This is the fixed half of a vibration mount for a drone's flight controller. All positions are from its centre, in mm. Four rubber dampers button into it at (±25.5, ±41); their necks are 6 across and grip a plate 1.6 thick. Underneath, a bonded pad of 32 x 86 x 3 fixes it to the frame for good.

The frame's screws lie below and must come out while this plate stays stuck. Those near it are at (±19.8, ±30.4) and (±31.1, ±46.7), with 5 mm heads, driven from above. The sprung mass is only 56 g. Indoor and dry outdoor use, 10 pieces a year.

The damper necks fix the thickness at 1.6 mm, a standard board, so the plate is bare FR4, drilled and routed like a circuit board. It is stiff beside the soft dampers and needs no tooling.

The body is 44 x 70 mm, and four ears with a radius of 7.5 mm reach out to the dampers' 6 mm holes. A plain rectangle round the dampers would cover more of the frame for nothing. Cuts of 5.8 mm pass the 5 mm screw heads: at (±19.8, ±30.4) they are whole holes, and at (±31.1, ±46.7) they are scallops in the ears' ends. About 2 mm of board stays between scallop and damper hole, enough for 56 g on four dampers.

A 20 x 44 mm window lightens the middle and leaves the pad a rim at least 6 mm wide. Ears and body meet in 5 mm radii.

The model, in OpenSCAD:

```openscad
// Mount plate. It stays stuck down when an arm is changed: with the mount's sprung half unbuttoned, every frame screw passes it.

$fn = 96;

SIDES = [1, -1];
ARM_ANGLES = [45, 135, 225, 315];  // where each of the frame's arms points, in degrees from +x
OUTER_SCREW = [55, 11];  // along and across the arm
INNER_SCREW = [35.5, 7.5];
ACCESS_D = 5.8;  // lets a frame screw and its driver past this plate
PLATE_T = 1.6;
MOUNT_T = PLATE_T;
DAMPER_X = 25.5;
DAMPER_Y = 41;
DAMPER_HOLE = 6;
MOUNT_BODY = [44, 70];
MOUNT_EAR = 7.5;
EAR_ROOT = [14, 26];
EAR_BLEND = 5;
MOUNT_WINDOW = [20, 44];

// A point turned about the upright axis.
function turned(point, angle) = [
    point.x * cos(angle) - point.y * sin(angle),
    point.x * sin(angle) + point.y * cos(angle)
];

// A point and its mirror image across the arm.
function pair(point) = [for (side = SIDES) [point.x, side * point.y]];

POST_SCREWS = [for (a = ARM_ANGLES) for (p = pair(OUTER_SCREW)) turned(p, a)];
TONGUE_SCREWS = [for (a = ARM_ANGLES) for (p = pair(INNER_SCREW)) turned(p, a)];
DAMPERS = [for (sx = SIDES) for (sy = SIDES) [sx * DAMPER_X, sy * DAMPER_Y]];

module rounded_rectangle(size, r) {
    offset(r = r) offset(delta = -r) square(size, center = true);
}

// A mount plate's outline: a body with an ear for each damper.
module eared_plan(body, ear) {
    offset(r = -EAR_BLEND) offset(delta = EAR_BLEND) union() {
        square(body, center = true);
        for (d = DAMPERS)
            hull() {
                translate([sign(d.x) * EAR_ROOT.x, sign(d.y) * EAR_ROOT.y]) circle(r = ear);
                translate(d) circle(r = ear);
            }
    }
}

linear_extrude(height = MOUNT_T)
    difference() {
        eared_plan(MOUNT_BODY, MOUNT_EAR);
        rounded_rectangle(MOUNT_WINDOW, EAR_BLEND);
        for (p = concat(POST_SCREWS, TONGUE_SCREWS))
            if (abs(p.y) > abs(p.x))
                translate(p) circle(d = ACCESS_D);
        for (d = DAMPERS)
            translate(d) circle(d = DAMPER_HOLE);
    }
```
